Rear half of a mains controller, hung on a 35 mm rail; it carries every other part. Datum (mm): case centre, y up, z forward from the foot's back.
- Rail: edges y 21.5 and −13.5, lips 1 thick; wires pull 50 N down.
- Latch on the lower edge: body 8.6 wide, ledges 14.2 wide at z 1.5–3.35, travel 2.5, barbs at y −30.2; spring Ø4, axis z 3.1, seat y −28.2, 17 N.
- Board 53.6×71, centred, notched 1.4 deep at the snap hooks, cut away in the sensor corner but for a tongue at x 17.5–25; underside z 8.4, 1.6 thick, holes Ø2.7 at (17,32), (12,−16).
- Five 2.5 mm² wires, pitch 7.62 about x −7.5, z 13.9; terminals start at y −35.8.
- Cover: 60×76, seam z 16.9, lip 1.1 in, 1.5 long; lower wall notched 40.6×12.6 about x −7.5, z 13.9 for the wire entry plate; four tabs at y ±23, inner faces x ±27.5, 9.6×1.2, windows 4.8 wide, z 13.55–16.65.
- Sensor corner breathes separately; boundary (13.7,−38)–(13.7,−20.6), then rising 35°.
- −25 to +55 °C; finger-safe; opens only with a tool; 30,000 a year.

Mains inside and a metal rail outside call for a closed floor between them, so the latch runs in lipped guides on the outside and its spring lies in a closed bed. At 30,000 a year I mould the base in flame-retardant PC-ABS, with a 2 mm floor.

Two rail hooks, 12 mm wide and 2 mm thick, take the wire pull. Even one alone sees only 50 / (12 × 2) = 2 MPa in shear. Their slot is 1.15 mm for the 1 mm lip.

Four snap hooks rise from the floor and catch the cover's tabs from inside, so squeezing the case tightens them. They are 1.3 mm thick and bend 0.75 mm over 8.3 mm, a strain of 2.1 %. The windows that shape their barbs also admit the screwdriver that opens the case.

Five funnels narrow from 4.2 to 3.6 mm and end 0.2 mm from the terminals. Pegs of 2.5 mm locate the board. Three 12 × 1.3 mm slots feed the sensor's corner.

CAD program (CadQuery, mm):

```python
"""Base."""

from math import radians, sqrt, tan, sin, cos
import cadquery as cq

WIDTH, LENGTH, CORNER, WALL, DRAFT = 60, 76, 1.5, 2, 0.5
BACK = 3.4
SEAM = 16.9
FLOOR = BACK + WALL
SEAM_CHAMFER = 0.3
LIP, LIP_HIGH, INSIDE_R = 0.9, 1.5, 0.5
FIT, PLAY, CATCH_PLAY = 0.1, 0.2, 0.15  # a side, on what sits and on what runs; behind a snap's catch
VENT = 1.3
VENT_ANGLE = 35
POLES, POLE_PITCH, POLE_X, POLE_Y = 5, 7.62, -7.5, -30.7
WIRE_Z = 13.9
WIRE_D = 4.2
WIRE_TAPER = 5
PLATE_W, PLATE_H, PLATE_R, PLATE_PROUD = 40.4, 12.4, 2, 1.5
BOARD_T = 1.6
BOARD_Z = FLOOR + 3
BOARD_TOP = BOARD_Z + BOARD_T
PEGS = [(17, 32), (12, -16)]
PEG_D = 2.5
CLAMPS = [(-26.7, -14), (-26.7, 33), (26.7, 33)]
RIB, REST, CLAMP_W = 1.4, 1.2, 2.5
PARTITION_X, PARTITION_KNEE = 13.7, -20.6  # walls in the sensor's corner
INLET_AT, INLET_LONG, INLET_PITCH, INLETS = (20.5, -28.5), 12, 3, 3
SNAP_X, SNAP_Y, SNAP_Z = 27.5, 23, SEAM - 3.2  # the tabs' inner face; the catch
TAB_W = 9.6
TAB_T = 1.2
TAB_BAR = 2
SNAP_W = 4.4
SNAP_T = 1.3
SNAP_BARB = 0.75
SNAP_HEAD = 2.6
RAIL_W, RAIL_Y, RAIL_SLOT, RAIL_GRIP = 35, 4, 1.15, 0.3
HOOK_Y, LATCH_Y = RAIL_Y + RAIL_W / 2, RAIL_Y - RAIL_W / 2 + RAIL_GRIP
HOOK_X, HOOK_W, HOOK_REACH = 20, 12, 1.6
LATCH_TRAVEL = 2.5
LATCH_HEAD = 2.5
BARB_RAKE = 20
LATCH_W = 8.6
LEDGE_W = 14.2
GUIDE_W = 18.6
LEDGE_Z = 1.5
GUIDE_FROM, GUIDE_TO = LATCH_HEAD + LATCH_TRAVEL, 17
SPRING_D = 4
SPRING_FITTED = 12.5
SPRING_FREE = 17
SPRING_Z = 3.1
SPRING_Y = LATCH_Y - LATCH_HEAD - SPRING_FITTED
CHANNEL = SPRING_D + PLAY


def level(z, x=0, y=0):
    return cq.Workplane("XY", origin=(x, y, z))


def outline(inset=0):
    return (
        cq.Sketch()
        .rect(WIDTH - 2 * inset, LENGTH - 2 * inset)
        .vertices()
        .fillet(max(CORNER - inset, 0.7))
    )


def partition_outline(thick, inset):
    """The wall round the sensor's corner, which has its own vents. It ends inset from the case's outside."""
    half, angle = thick / 2, radians(VENT_ANGLE)
    end_x, end_y = WIDTH / 2 - inset, inset - LENGTH / 2
    middle = PARTITION_KNEE + (end_x - PARTITION_X) * tan(angle)
    bisector = radians((180 + 90 + VENT_ANGLE) / 2)
    return (
        level(FLOOR)
        .moveTo(PARTITION_X + half, end_y)
        .lineTo(PARTITION_X + half, PARTITION_KNEE - half * tan(radians(90 - VENT_ANGLE) / 2))
        .lineTo(end_x, middle - half / cos(angle))
        .lineTo(end_x, middle + half / cos(angle))
        .lineTo(PARTITION_X - half * sin(angle), PARTITION_KNEE + half * cos(angle))
        .threePointArc(
            (PARTITION_X + half * cos(bisector), PARTITION_KNEE + half * sin(bisector)),
            (PARTITION_X - half, PARTITION_KNEE),
        )
        .lineTo(PARTITION_X - half, end_y)
        .close()
    )


def guide_grooves():
    """The room for the latch's ledges. It is open toward -y, and the floor over it is shut under the mains copper."""
    width, spread = LEDGE_W + 2 * CATCH_PLAY, 2 * LENGTH * tan(radians(DRAFT))
    return (
        cq.Workplane("XZ", origin=(0, LATCH_Y - GUIDE_FROM, LEDGE_Z - CATCH_PLAY + BACK / 2))
        .rect(width, BACK)
        .workplane(offset=LENGTH)
        .rect(width + spread, BACK + spread)
        .loft(ruled=True)
    )


def latch_guides():
    """Two lipped rails. Their far ends are raked, so that the spring draws the latch's barbs further in."""
    inner, edge, outer = LATCH_W / 2 + PLAY, LEDGE_W / 2, GUIDE_W / 2
    return (
        level(BACK, y=LATCH_Y)
        .polyline([
            (inner, -GUIDE_FROM), (inner, -GUIDE_TO), (edge, -GUIDE_TO),
            (outer, (outer - edge) * tan(radians(BARB_RAKE)) - GUIDE_TO), (outer, -GUIDE_FROM),
        ])
        .close()
        .extrude(-BACK, taper=DRAFT)
        .mirror("YZ", union=True)
        .cut(guide_grooves())
    )


def snap_hooks():
    back, tip, top = SNAP_X - PLAY - SNAP_T, SNAP_X + SNAP_BARB, SNAP_Z + SNAP_HEAD
    columns = (
        level(FLOOR)
        .rarray(2 * SNAP_X, 2 * SNAP_Y, 2, 2)
        .rect(SNAP_W, SNAP_W)
        .extrude(top - FLOOR, taper=DRAFT)
    )
    return (
        cq.Workplane("XZ")
        .polyline([
            (back - INSIDE_R, FLOOR), (tip, FLOOR), (tip, SNAP_Z + 0.5), (SNAP_X - 0.4, top), (back + FIT, top),
            (back, FLOOR + INSIDE_R),
        ])
        .close()
        .extrude(LENGTH / 2, both=True)
        .mirror("YZ", union=True)
        .intersect(columns)
    )


def snap_windows():
    """They leave the barbs standing on the snap hooks; through them a screwdriver frees the cover."""
    return (
        level(BACK)
        .rarray(2 * SNAP_X + TAB_T, 2 * SNAP_Y, 2, 2)
        .rect(TAB_T + 2 * PLAY, SNAP_W + 2 * PLAY)
        .extrude(SNAP_Z - BACK, taper=DRAFT)
    )


def wire_holes():
    return (
        cq.Workplane("XZ", origin=(POLE_X, -LENGTH / 2 - PLATE_PROUD, WIRE_Z))
        .rarray(POLE_PITCH, 1, POLES, 1)
        .circle(WIRE_D / 2)
        .extrude(-PLATE_PROUD - WALL - FIT, taper=WIRE_TAPER)
    )


base = level(SEAM).placeSketch(outline()).extrude(BACK - SEAM, taper=DRAFT)
base = base.faces("<Z").edges().fillet(0.5)
base = base.faces(">Z").edges().chamfer(SEAM_CHAMFER)
inside = level(SEAM).placeSketch(outline(WALL)).extrude(FLOOR - SEAM, taper=DRAFT)
base = base.cut(inside.faces("<Z").edges().fillet(INSIDE_R))
# rebate for the cover's lip
base = base.cut(
    level(SEAM).placeSketch(outline(WALL - LIP - FIT)).extrude(-LIP_HIGH - PLAY, taper=DRAFT)
)

# wire entry plate, whose five funnels reach the terminal block
plate = (
    cq.Workplane("XZ", origin=(POLE_X, WALL - LENGTH / 2, WIRE_Z))
    .placeSketch(cq.Sketch().rect(PLATE_W, PLATE_H).vertices().fillet(PLATE_R))
    .extrude(WALL + PLATE_PROUD, taper=2)
    .faces("<Y").edges().fillet(0.7)
)
base = base.union(plate).cut(wire_holes())
rims = [edge for hole in base.faces("<Y").val().innerWires() for edge in hole.Edges()]
base = base.newObject(rims).fillet(0.3)
# coring between the funnels
base = base.cut(
    level(WIRE_Z + PLATE_H / 2, POLE_X, WALL - LENGTH / 2)
    .rarray(POLE_PITCH, 1, POLES - 1, 1)
    .rect(WALL, WALL + 0.8)
    .extrude(BOARD_TOP - WIRE_Z - PLATE_H / 2, taper=DRAFT)
)
# pockets that back the cover's tabs, and the snap hooks
base = base.cut(
    level(SEAM)
    .rarray(2 * SNAP_X + TAB_T, 2 * SNAP_Y, 2, 2)
    .rect(TAB_T + 2 * FIT, TAB_W + 2 * PLAY)
    .extrude(SNAP_Z - TAB_BAR - 0.5 - SEAM, taper=DRAFT)
)
base = base.union(snap_hooks()).cut(snap_windows())

# board rests, clear of the mains copper, and the partition's foot
base = base.union(
    level(FLOOR)
    .pushPoints(CLAMPS).rect(CLAMP_W + 1, REST)
    .pushPoints([(WALL - WIDTH / 2 + CLAMP_W / 2, POLE_Y)]).rect(CLAMP_W, REST)
    .pushPoints(PEGS).rect(REST, 2 * PEG_D)
    .extrude(BOARD_Z - FLOOR, taper=DRAFT)
)
base = base.union(
    level(FLOOR, POLE_X, WALL - LENGTH / 2)
    .rarray(POLE_PITCH, 1, POLES - 1, 1)
    .rect(REST, 3)
    .extrude(BOARD_Z - FLOOR, taper=DRAFT)
)
base = base.union(partition_outline(REST, WALL - 0.5).extrude(BOARD_Z - FLOOR, taper=DRAFT))
base = base.union(
    level(FLOOR).pushPoints(PEGS).circle(PEG_D / 2).extrude(BOARD_TOP + 1 - FLOOR, taper=1)
)
# air inlets behind the sensor
base = base.cut(
    level(BACK, *INLET_AT)
    .rarray(INLET_PITCH, 1, INLETS, 1)
    .slot2D(INLET_LONG, VENT, 90)
    .extrude(WALL, taper=1)
)

# rail hooks
tip, top = HOOK_Y - HOOK_REACH, BACK - RAIL_SLOT
base = base.union(
    cq.Workplane("YZ", origin=(HOOK_X, 0, 0))
    .polyline([
        (tip, 0), (HOOK_Y + WALL - 0.2, 0), (HOOK_Y + WALL, BACK), (HOOK_Y, BACK), (HOOK_Y, top), (tip + 0.4, top),
        (tip, top - 0.4),
    ])
    .close()
    .extrude(HOOK_W / 2, both=True)
    .mirror("YZ", union=True)
)
base = base.union(latch_guides())
# closed bed and abutment of the spring
bed_r = CHANNEL / 2 + RIB
bed_x = sqrt(bed_r**2 - (FLOOR - SPRING_Z) ** 2)
base = base.union(
    cq.Workplane("XZ", origin=(0, SPRING_Y - RIB, 0))
    .moveTo(-bed_x, FLOOR)
    .threePointArc((0, SPRING_Z + bed_r), (bed_x, FLOOR))
    .close()
    .extrude(-SPRING_FREE - 2 * RIB)
)
base = base.cut(
    cq.Workplane("XZ", origin=(0, SPRING_Y, SPRING_Z)).circle(CHANNEL / 2).extrude(-SPRING_FREE)
)
base = base.union(
    level(BACK, y=SPRING_Y - WALL / 2)
    .rect(CHANNEL - 2 * PLAY, WALL)
    .extrude(-(BACK - SPRING_Z + CHANNEL / 2 - PLAY))
)

result = base
```
